- Closes a notch in the rear wall of a robot vacuum and lets 38 kHz infrared from a remote control and a dock through to a receiver behind it.
- Datum: the robot's vertical axis and the floor; the notch is centred on a radius.
- Upper wall: 3 mm thick, outer radius 155 at z 37, leaning in by 0.7 mm up to z 76.5.
- Notch: z 37 to 54, open at the bottom, 18 mm wide at half height; its sides lean 4 degrees and close toward the top.
- Lower wall: top edge at z 37, inner radius 151.7.
- Two upright ribs behind: 9.5 mm either side of the centre, outer ends 149.3 from the axis, measured along the notch's centre radius, tops at z 50.
- Fitted by standing it in the lower housing before the upper one comes down.
- Household dust and knocks; the face is visible.
- Two per robot, 200,000 a year.

The window has to pass infrared, fill a visible notch and stay put without a fastening of its own. Tinted PC does the first and stands knocks.

The face follows the curve of the wall, 0.1 mm below its surface, with 0.06 mm of play along the notch's edges at the wall's inner side, which the draft widens to 0.09 mm at the face. Behind it, a 1.5 mm flange 23 mm wide spreads past the notch. Its lower edge reaches down to z 35.2, behind the lower wall, so the window stands by itself until the upper housing closes over it. The ribs, about 0.3 mm behind the flange, then keep it from being pushed in.

From behind, the middle is hollowed out to leave a pane of about 1.7 mm, which avoids a thick block that would sink. The mould opens along the viewing direction and parts through the flange, and the gate is on the flange's hidden lower edge.

CAD program (build123d, mm):

```python
"""Receiver window."""

import math
from functools import cache
from build123d import *

def tan(angle):
    return math.tan(math.radians(angle))


SIDES = (1, -1)  # left, right
DRAFT, RIB_DRAFT = 1, 0.6
SHUT_DRAFT = 4  # of the edges at which the halves of a mould shut on each other
WALL = 3
BODY_R = 155
SEAM_Z = 37
SHOULDER_R, SHOULDER_Z = 154.3, 76.5
EYE_W = 18
EYE_TOP = 54


def oblong(x0, x1, y0, y1, r=0, grow=0):
    with BuildSketch() as s:
        with Locations(((x0 + x1) / 2, (y0 + y1) / 2)):
            size = abs(x1 - x0) + 2 * grow, abs(y1 - y0) + 2 * grow
            RectangleRounded(*size, r) if r else Rectangle(*size)
    return s.sketch


def outline(points, r=0):
    with BuildSketch() as s:
        with BuildLine():
            Polyline(*points, close=True)
        make_face()
        if r:
            fillet(s.vertices(), r)
    return s.sketch


def tapered(sketches, z0, z1, draft=DRAFT, on=Plane.XY, r0=0, r1=0):
    """Solids extruded from z0 to z1, whose sides lean in by the draft on the way; r0 and r1 round the edges of those two ends."""
    base, solids = on.offset(z0), []
    way = base.z_dir * math.copysign(1, z1 - z0)
    for sketch in sketches if isinstance(sketches, list) else [sketches]:
        for face in sketch.faces():
            solid = Solid.extrude(base.location * face, way * abs(z1 - z0))
            sides = [f for f in solid.faces() if abs(f.normal_at().dot(way)) < 0.5]
            solid = solid.draft(sides, Plane(base.origin, z_dir=way), draft) if draft else solid
            for r, end in ((r0, 0), (r1, -1)):
                if r:
                    solid = solid.fillet(r, solid.faces().sort_by(Axis(base.origin, way))[end].edges())
            solids.append(solid)
    return solids


def blend(radius):
    """Rounds the corners in which the last feature meets the piece."""
    fillet(edges(Select.NEW), radius)


def pad(sketches, z0, z1, draft=DRAFT, on=Plane.XY, r0=0, r1=0, root=0):
    add(tapered(sketches, z0, z1, draft, on, r0, r1))
    if root:
        blend(root)


def pocket(sketches, z0, z1, draft=DRAFT, on=Plane.XY, r0=0, r1=0):
    add(tapered(sketches, z0, z1, draft, on, r0, r1), mode=Mode.SUBTRACT)


def turned(points, rounds=(), arc=360):
    """A solid of revolution about Z from (radius, z) points, centred on +X; rounds: (index, radius)."""
    with BuildPart() as p:
        with BuildSketch(Plane.XZ.rotated((0, 0, -arc / 2))) as s:
            add(outline(points))
            for k, r in rounds:
                fillet(s.vertices().sort_by_distance((*points[k], 0))[0], r)
        revolve(axis=Axis.Z, revolution_arc=arc)
    return p.part


AHEAD = Plane.YZ  # sketches in y and z; a height on it is x


def skin_r(z):
    """Outer radius of the upper wall, which leans in toward the top."""
    return BODY_R + (SHOULDER_R - BODY_R) * (z - SEAM_Z) / (SHOULDER_Z - SEAM_Z)


def band(inner, outer, z0, z1, angle):
    """A strip that follows the wall, inner and outer measured in from the skin."""
    return turned([(skin_r(z0) - inner, z0), (skin_r(z0) - outer, z0), (skin_r(z1) - outer, z1), (skin_r(z1) - inner, z1)], arc=2 * angle)


def notch_outline(width, top, inset, foot=0, r=0):
    """A notch of the rear wall, seen from outside."""
    half = lambda z: width / 2 - inset + ((top + SEAM_Z) / 2 - z) * tan(SHUT_DRAFT)
    return outline([(side * half(z), z) for side, z in ((1, SEAM_Z + foot), (1, top - inset), (-1, top - inset), (-1, SEAM_Z + foot))], r)


def wall_plate(width, top):
    """Fills a notch of the rear wall, with a flange behind it; on +X."""
    half = lambda w: math.degrees(w / 2 / BODY_R)
    with BuildPart() as p:
        pad(notch_outline(width, top, 0.05), BODY_R - WALL - 1.4, BODY_R, RIB_DRAFT, AHEAD)
        add(band(WALL + 1, 0.1, SEAM_Z - 1, top + 1, half(width + 4)), mode=Mode.INTERSECT)
        add(band(WALL + 1.9, WALL + 0.4, SEAM_Z - 1.8, top + 2, half(width + 10)))
        pocket([oblong(140, 160, side * (width / 2 + 2.5), side * 20) for side in SIDES], 30, 60, 0)
    return p.part


@cache
def make_receiver_window():
    with BuildPart() as p:
        add(wall_plate(EYE_W, EYE_TOP))
        pocket(notch_outline(EYE_W, EYE_TOP, 1.6, 1.5, 1), BODY_R - 2, 140, -2, AHEAD)
    return p.part


result = make_receiver_window()
```
